A stainless box chute, 50 × 100 mm with 3 mm corners and weighing 1 kg, hangs through a slot in a steel table and needs something to hold it at its height. The slot is 52 × 102 mm. Measured from the chute's axis, the table has M5 threads at x 39.4 and y ±35, beyond one of the wide sides. Only this side is free, as a turning dial covers the opposite one. Small steel caps drop through the chute all day. Eighty pieces are needed a year, two for each machine.

With only one side free, a single flat flange has to carry the chute. It is 90 mm wide, inside the 94 mm flat of the tube's wide face, so it can be welded along its whole edge without running into the corners.

It reaches 24 mm out from the tube, which leaves 23 mm resting on the table beyond the slot. Two 5.5 mm holes match the threads, 70 mm apart, so the chute can't swivel.

The chute's 10 N acts 25 mm from the weld: 250/(90 × 3²/6) = 2 N/mm² in 3 mm sheet. I use 304, as on the chute, so the weld needs no paint. It is cut by laser with 5 mm outer corners and tumbled.

CAD program (CadQuery, mm):

```python
"""Chute tab."""

import cadquery as cq

CLEAR = {3: 3.4, 4: 4.5, 5: 5.5, 6: 6.6, 8: 9, 10: 11, 12: 13}  # ISO 273
CHUTE = (50, 100, 1.5, 3)
TAB_L, TAB_T, TAB_SCREW = 24, 3, 35
BOTH = (-1, 1)

TAB_HOLES = [(CHUTE[0] / 2 + TAB_L * 0.6, i * TAB_SCREW) for i in BOTH]


def make_chute_tab():
    return (
        cq.Workplane("XY")
        .moveTo(CHUTE[0] / 2 + TAB_L / 2, 0)
        .rect(TAB_L, 2 * (TAB_SCREW + 10))
        .extrude(TAB_T)
        .edges("|Z and >X")
        .fillet(5)
        .workplane(origin=(0, 0, TAB_T))
        .pushPoints(TAB_HOLES)
        .circle(CLEAR[5] / 2)
        .cutThruAll()
    )


result = make_chute_tab()
```
